This panel carries a robot drummer's strikers and hides its drives below. It lifts out with them. Millimetres from the case's front left corner.

- Walls at x 3 and 207; ledge ends at y 27, rear wall begins at 197. Top 3 above the supports; dark, so that strikers stand out.
- A fixed upright fills x 3–8, y 33.5–66.5.
- Two rods with pins, lowered from above: x 41.5–73.6, y 178–192.5.
- Kick drive: 33 x 18 clear about (140.7, 105); its 2.2 screws at (114.7, 116) and (166.7, 116) shift 1.2 each way.
- Lead grommets, made for 9 holes, at (54, 65.5), (116, 78), (187, 70), (102, 166), (150, 140), (164, 140).
- Screws from above: 3 mm at x 25 and 90, y 157 and 171, and at (8, 140), (202, 140); 2.2 mm at (14, 186), (196, 186).
- From below, flush: 3 mm at (54, 166), (59.5, 145.5), (54, 120), (34, 65.5), (74, 65.5); 2 mm at x 104.5 and 201, y 62 and 90.
- Load: 30 N up at (54, 169), 14 N down at x 25 and 90.
- 10 a year.

One routed sheet of 3 mm MDF, painted matt black, can hold every striker in place and still lift out. It measures 203.6 x 169.6, with 0.2 of play all round.

The stick drives push down where the tower pulls up, so the force closes within the panel. With 14 N at 36 from the tower's middle and a strip 40 wide, less 6 for a screw's countersink, the stress is 504 / 51 = 10 MPa, which MDF bears.

The rods' opening is 36 wide and runs out through the rear edge, leaving about 2 beside the pins. A notch in the left edge, 36 long, lets the panel rise past the upright. The kick drive gets a window of 38 x 24, so it can shift without touching.

Its two screw holes are 4.6 across: 2.2 for the screw and 1.2 of travel each way. The lead holes are 9. Screws from below are countersunk, as are the 3 mm ones from above; the two rear post screws pass through plain 2.6 holes.

The part in CadQuery (millimetres):

```python
"""Floor. With all that stands on it, it lifts out once the rear wall and the cap on the upright are off,
its leads are unplugged, and its four screws into posts and cleats and two more through the right wall are out."""

import cadquery as cq

CLEAR = 3.4
SINK = 6.1
SMALL_CLEAR = 2.6
SMALL_SINK = 4.1
CUTTER_R = 1.5  # inside corners of routed pieces
LEAD_HOLE = 9
BOARD = 3  # fibreboard
WIDTH, DEPTH = 210, 200
INNER = WIDTH - 2 * BOARD
PANEL_PLAY = 0.2
POST_W = 22
POST_X = (BOARD + POST_W / 2, WIDTH - BOARD - POST_W / 2)
POST_SCREW_Y = 14
CLEAT = 10
CLEAT_X = (BOARD + CLEAT / 2, WIDTH - BOARD - CLEAT / 2)
CLEAT_SCREW_Y = (60, 140)
LEDGE_D = 24
FLOOR_Y = BOARD + LEDGE_D
SNARE_X, CAN_Y = 54, 65.5
BASE_X = (8.5, 108)
PLUG_SCREW_X = 20
SADDLE_Y = 120
UPRIGHT_Y = 33.5
UPRIGHT_W = 33
PIVOT_Y = 169
STICK_PITCH = 22
STICK_X = (SNARE_X - STICK_PITCH / 2, SNARE_X + STICK_PITCH / 2)
CRANK = 20  # stick's tail and servo horn alike: a parallelogram
SIDE_GAP = 0.5  # between stick, rod and horn
PIN_HOLE = 2.2
TOWER_W = STICK_PITCH + BOARD + 2 * SIDE_GAP
TOWER_X = (SNARE_X - TOWER_W / 2, SNARE_X + TOWER_W / 2)
TOWER_Y = (157, 175)
BRACE_T = 15
BRACE_Y = 134
SERVO_L = 22.8
SERVO_AXIS = 6.1
SERVO_MID = SERVO_AXIS - SERVO_L / 2
HORN_TOP = 15
SERVO_PLATE_T = 9
SERVO_PLATE_SCREW_Y = (-12, 2)
KICK_PLATE_SCREWS, KICK_PLATE_FLOAT = [(SERVO_MID + x, 11) for x in (-26, 26)], 1.2  # from the kick axis; their room each way in the floor
KICK_WINDOW = (38, 24)
ROD_X = tuple(x + BOARD + SIDE_GAP for x in STICK_X)
HORN_SIDE = (-1, 1)  # the horns lie outside the rods
HORN_X = tuple(x + s * (BOARD / 2 + SIDE_GAP) for x, s in zip(ROD_X, HORN_SIDE))
SERVO_PLATE_X = tuple(x + s * (HORN_TOP + SERVO_PLATE_T / 2) for x, s in zip(HORN_X, HORN_SIDE))
KICK_X, KICK_Y = 146, 105
SUPPORT_T = (7, 12)
SUPPORT_X = (BASE_X[1] - SUPPORT_T[0] / 2, WIDTH - BOARD - SUPPORT_T[1] / 2)
SUPPORT_SCREW_Y = (62, 90)
FLOOR_LEAD_HOLES = {"snare": (SNARE_X, CAN_Y), "left pad": (116, 78), "right pad": (187, 70), "lamp and start": (102, 166), "panel supply": (150, 140), "display": (164, 140)}


def window(x, y, width, depth, r):
    """A cutter with rounded corners, centred on x, y, as thick as the board."""
    return (
        cq.Workplane("XY", origin=(x, y, 0))
        .box(width, depth, BOARD, centered=(True, True, False))
        .edges("|Z")
        .fillet(r)
    )


def from_below(points):
    """The same points on the underside, where y runs the other way."""
    return [(x, -y) for x, y in points]


PLATE_SCREWS = [(x, PIVOT_Y + y) for x in SERVO_PLATE_X for y in SERVO_PLATE_SCREW_Y]
BRACE_X = TOWER_X[1] - BRACE_T / 2
PLUG_SCREWS = [(SNARE_X + s * PLUG_SCREW_X, CAN_Y) for s in (-1, 1)]
BASE_SCREWS = [(SNARE_X, sum(TOWER_Y) / 2), (BRACE_X, (BRACE_Y + TOWER_Y[0]) / 2), (SNARE_X, SADDLE_Y)]
SUPPORT_SCREWS = [(x, y) for x in SUPPORT_X for y in SUPPORT_SCREW_Y]
KICK_FLOOR_SCREWS = [(KICK_X + x, KICK_Y + y) for x, y in KICK_PLATE_SCREWS]

floor = (
    cq.Workplane("XY", origin=(BOARD + PANEL_PLAY, FLOOR_Y + PANEL_PLAY, 0))
    .box(INNER - 2 * PANEL_PLAY, DEPTH - BOARD - FLOOR_Y - 2 * PANEL_PLAY, BOARD, centered=False)
    .cut(window(sum(ROD_X) / 2, TOWER_Y[1] + 1 + CRANK, STICK_PITCH + 14, 2 * CRANK, 2))  # push rods with their pins
    .cut(window(0, UPRIGHT_Y + UPRIGHT_W / 2, 2 * BASE_X[0], UPRIGHT_W + 2 * CUTTER_R, CUTTER_R + 0.1))  # upright
    .cut(window(KICK_X + SERVO_MID, KICK_Y, *KICK_WINDOW, 4))  # kick servo
)

floor = (
    floor.faces(">Z")
    .workplane(origin=(0, 0, 0))
    .pushPoints(KICK_FLOOR_SCREWS)
    .hole(PIN_HOLE + 2 * KICK_PLATE_FLOAT)
    .pushPoints(list(FLOOR_LEAD_HOLES.values()))
    .hole(LEAD_HOLE)
    .pushPoints([(x, DEPTH - POST_SCREW_Y) for x in POST_X])
    .hole(SMALL_CLEAR)
    .pushPoints(PLATE_SCREWS + [(x, CLEAT_SCREW_Y[1]) for x in CLEAT_X])
    .cskHole(CLEAR, SINK, 90)
)

floor = (
    floor.faces("<Z")
    .workplane(origin=(0, 0, 0))
    .pushPoints(from_below(BASE_SCREWS + PLUG_SCREWS))
    .cskHole(CLEAR, SINK, 90)
    .pushPoints(from_below(SUPPORT_SCREWS))
    .cskHole(SMALL_CLEAR, SMALL_SINK, 90)
)

result = floor
```
